At the lower end of a distributor's turning spout, a sliding seal is pressed against a dish by two springs. The springs need something on the spout to push against.
- Spout: steel pipe, 250 mm outside; this is the datum axis.
- Two guide rods, 10 mm, run parallel to the pipe on opposite sides, 152 mm from its axis. They belong to the seal and slide through this part.
- Springs: 23 mm outside, one round each rod, pushing up the pipe with at most 127 N each.
- The seal travels 10 mm in all. At one end 14 mm hexagons on the rods must stop against this part, at the other 16 mm hexagon nuts.
- The seal must also be able to tilt a little, to follow uneven sheet.
- Grain dust, -20 to 40 °C.
- 120 a year.

The part has to hold two points firmly to a thin pipe. A ring does this with one continuous weld: 5 mm S235, laser-cut, with a 250.3 mm bore that slips over the pipe.

The ring is 306 mm outside. Two ears of 18 mm radius stand round the rods, which gives each spring a full seat with 6.5 mm to spare. Fillets of 12 mm blend the ears into the ring.

The rod holes are 12 mm. One millimetre all round lets the seal tilt without jamming the rods, while the 14 mm hexagon and the 16 mm nut still cannot pass.

The load is light. 127 N acts 27 mm outside the pipe; on a strip only as wide as the ear, 36 mm, that is 3,430 Nmm / 150 mm³ = 23 MPa. The plate is flat, with no bends or threads, so it needs no work after the laser but welding and paint.

The model, in FreeCAD:

```python
"""Spring plate."""

import math

import FreeCAD as App
import Part
from FreeCAD import Vector

FLANGE_T = 5
GAP = 0.15  # root gap of welds
PIPE_D = 250
SHOE_D = 306
ROD_X = 152
EAR_R = 18
ROD_D = 10
RODS = [(-ROD_X, 0), (ROD_X, 0)]
bore = PIPE_D + 2 * GAP
hole = ROD_D + 2
high = FLANGE_T

# corners where the ears meet the round plate
shoe_r = SHOE_D / 2
x = (shoe_r**2 + ROD_X**2 - EAR_R**2) / (2 * ROD_X)
y = math.sqrt(shoe_r**2 - x**2)
tip = ROD_X + EAR_R

outline = Part.Wire(
    [
        Part.Arc(Vector(x, -y, 0), Vector(tip, 0, 0), Vector(x, y, 0)).toShape(),
        Part.Arc(Vector(x, y, 0), Vector(0, shoe_r, 0), Vector(-x, y, 0)).toShape(),
        Part.Arc(Vector(-x, y, 0), Vector(-tip, 0, 0), Vector(-x, -y, 0)).toShape(),
        Part.Arc(Vector(-x, -y, 0), Vector(0, -shoe_r, 0), Vector(x, -y, 0)).toShape(),
    ]
)
plate = Part.Face(outline).extrude(Vector(0, 0, high))

corners = [e for e in plate.Edges if e.BoundBox.ZLength > high / 2]
plate = plate.makeFillet(12, corners)

holes = [Part.makeCylinder(bore / 2, high)]
for rod_x, rod_y in RODS:
    holes.append(Part.makeCylinder(hole / 2, high, Vector(rod_x, rod_y, 0)))

result = plate.cut(holes)
Part.show(result)
```
